Between a robot's tool face and the torch's shock sensor, something must carry the load but no welding current. Zero is the tool face; the X axis runs through its dowel hole.

- Robot side: ISO 9409-1-40-4-M6, with a 25 H7 recess 6 mm deep, four M6 threads on a 40 mm circle at 45°, and a 6 mm dowel hole at x = 20.
- Sensor side: a 90 mm body with a 25 mm spigot 4 mm long, four M6 screws that reach 12 mm in, on a 58 mm circle at 22.5°, and a 6 mm pin at x = −20 that reaches 6 mm in.
- Up to 50 N m of bending.
- Up to 36 V across it, with metal dust and spatter about.
- The torch must return to the same place after removal.
- 600 a year.

Phenolic laminate insulates, stands the heat near a torch and holds a thread. The disc is turned, so that both centring features share one axis: a 24.96 mm spigot towards the robot and a 25 mm recess, 5 mm deep, for the sensor.

No screw may bridge the joint, so each side has its own set. The robot's screws sit in 13 mm deep counterbores, on washers over 7 mm of laminate. With 20 mm of thickness their heads end 5.4 mm below the sensor. The sensor's screws go into M6 threads in the laminate. At 50 N m the most loaded one pulls 50 / (2 × 0.029) = 860 N, which is 860 / (π × 6 × 12) = 3.8 MPa in the thread.

The two dowel holes lie on opposite sides and are 7 mm deep, so the pins stay apart. The shortest way between the two sides' metal is about 3 mm, from the sensor's spigot to a screw head. The outside is 74 mm.

The model, in CadQuery:

```python
"""Insulating flange."""

import math
import cadquery as cq

LEAD = 0.5  # lead-in chamfer, and the break on milled edges that a hand meets
REAM_STOCK, REAM_LEAD = 0.2, 0.6  # the drill before a reamer is so much smaller, and goes so much deeper
SLIP = 0.02
EASY = 0.05
PITCHES = {6: 1}
PIN_L = 12
CLEAR = {6: 6.6}
TOOL_PCD = 40
TOOL_RECESS_R = 12.5
ISOLATOR_T, ISOLATOR_R, ISOLATOR_PCD, ISOLATOR_FOOT = 20, 37, 58, 7  # the insulating flange keeps the welding current out of the wrist
FOOT_WASHER = (6.4, 12, 1.6)
POINT = math.tan(math.radians(20))


def revolved(points):
    """A solid round Z from (r, z)."""
    return cq.Workplane("XZ").polyline(points).close().revolve(360, (0, 0), (0, 1))


def reamed(d, depth):
    r, top = d / 2, 0.01
    pilot, deep = r - REAM_STOCK / 2, depth + REAM_LEAD
    return revolved([(0, top), (r, top), (r, -depth), (pilot, -deep), (0, -deep - pilot * POINT)])


def tapped(size, depth):
    r, top = size / 2, 0.01
    drill, deep = (size - PITCHES[size]) / 2, depth + 2.5 * PITCHES[size]
    return revolved([(0, top), (r, top), (r, -depth), (drill, -depth), (drill, -deep), (0, -deep - drill * POINT)])


spigot = (
    cq.Workplane("XY")
    .circle(TOOL_RECESS_R - SLIP)
    .extrude(-4)
    .faces("<Z")
    .edges()
    .chamfer(LEAD)
)

part = (
    cq.Workplane("XY")
    .circle(ISOLATOR_R)
    .extrude(ISOLATOR_T)
    .faces(">Z")
    .workplane(origin=(0, 0, ISOLATOR_T))
    .circle(TOOL_RECESS_R)
    .cutBlind(-5)
    .faces("<Z or >Z")
    .edges()
    .chamfer(LEAD)
    .union(spigot)
)

# flange bolts
part = (
    part.faces(">Z")
    .workplane(origin=(0, 0, ISOLATOR_T))
    .polarArray(TOOL_PCD / 2, 45, 360, 4)
    .cboreHole(CLEAR[6], FOOT_WASHER[1] + 0.5, ISOLATOR_T - ISOLATOR_FOOT)
)

# sensor bolts
thread = tapped(6, 13.5).val()
sensor_bolts = (
    cq.Workplane("XY", origin=(0, 0, ISOLATOR_T))
    .polarArray(ISOLATOR_PCD / 2, 22.5, 360, 4)
    .eachpoint(lambda place: thread.moved(place), useLocalCoordinates=True)
)
part = part.cut(sensor_bolts)

# each pin hole takes one half of a dowel
sensor_pin = reamed(6, PIN_L / 2 + 1).translate((-TOOL_PCD / 2, 0, ISOLATOR_T))
tool_pin = (
    reamed(6 - EASY, PIN_L / 2 + 1)
    .rotate((0, 0, 0), (1, 0, 0), 180)
    .translate((TOOL_PCD / 2, 0, 0))
)

result = part.cut(sensor_pin).cut(tool_pin)
```
